Sensor and valve cables have to climb from the machine's base to its upper frame, behind the front beams. We need an open channel for them, closed by a snap-on lid 55 mm wide whose face lies 55 mm from the beams.

Heights count from the slot centre of the lower beam. The middle beam's slot centre is at 810 mm; the upper beam's face runs from 1,277 to 1,367 mm. All three inner faces lie in one plane, and the slots are 10 mm wide. Cables arrive at about -60 mm and leave behind the upper beam.

A cross member passes 37 mm to one side of the channel's centre line. Each machine has two channels: at one, a second cross member passes 31.5 mm to that same side, level with the upper beam; at the other, the belt drive's cover stands 32 mm to the far side. Bolt heads on the belt table stand 58 mm behind the beams. The fullest run holds two 10 mm multicores. Dry hall, board dust, no load but the cables. Quantity: 20 a year.

This is a standard job, so the channel is bought PVC trunking, sawn to length and drilled. Its section already has the grooves for the lid, and twenty a year would never pay for another.

The 55 mm size leaves 51 mm between the walls. Two 10 mm cables fill little of that, and there is room for more. Half its width, 27.5 mm, clears the first cross member by about 10 mm, the second by 4 mm and the drive's cover by 4.5 mm, and with its lid on it stays 3 mm short of the table's bolts.

It is 1,328 mm long, from 15.5 mm below the lower slot's centre to 1,312.5 mm above it, so the cables come out against the upper beam. Two 6.6 mm holes, 15.5 and 825.5 mm from the lower end, meet the two slots. There M6 screws with large washers hold the 2 mm back to nuts in the beams.

The part in FreeCAD (millimetres):

```python
"""Trunking. z = 0 is its lower end, 15.5 below the lower slot's centre, and y = 0 its back; LOWER_Z, MIDDLE_Z and TRUNK_Z are heights above the floor."""

import FreeCAD as App
import Part
from FreeCAD import Vector

LOWER_Z = 277.5
MIDDLE_Z = 1087.5
TRUNK = 55
TRUNK_Z = (262, 1590)
Y = Vector(0, 1, 0)
Z = Vector(0, 0, 1)
CLEAR = {3: 3.4, 4: 4.5, 5: 5.5, 6: 6.6, 8: 9, 10: 11, 12: 13.5}


def rods(d, points, way, length):
    """A cylinder from each point along a way."""
    return [Part.makeCylinder(d / 2, length, Vector(*p), way) for p in points]


def symmetric(side):
    points = [*side, *[(-x, y) for x, y in side[::-1]]]
    points.append(points[0])
    return Part.Face(Part.makePolygon([Vector(x, y, 0) for x, y in points]))


def trunking_section():
    half = TRUNK / 2
    return symmetric([(half, 0), (half, 46), (half - 2.6, 46), (half - 2.6, 49.2), (half - 2, 49.2), (half - 2, 52), (half - 2.8, 53.3), (half - 4.2, 53.3), (half - 4.2, 44.2), (half - 2, 44.2), (half - 2, 2)])


piece = trunking_section().extrude(Z * (TRUNK_Z[1] - TRUNK_Z[0]))
piece = piece.cut(rods(CLEAR[6], [(0, 0, z - TRUNK_Z[0]) for z in (LOWER_Z, MIDDLE_Z)], Y, 2))

result = piece
Part.show(result)
```
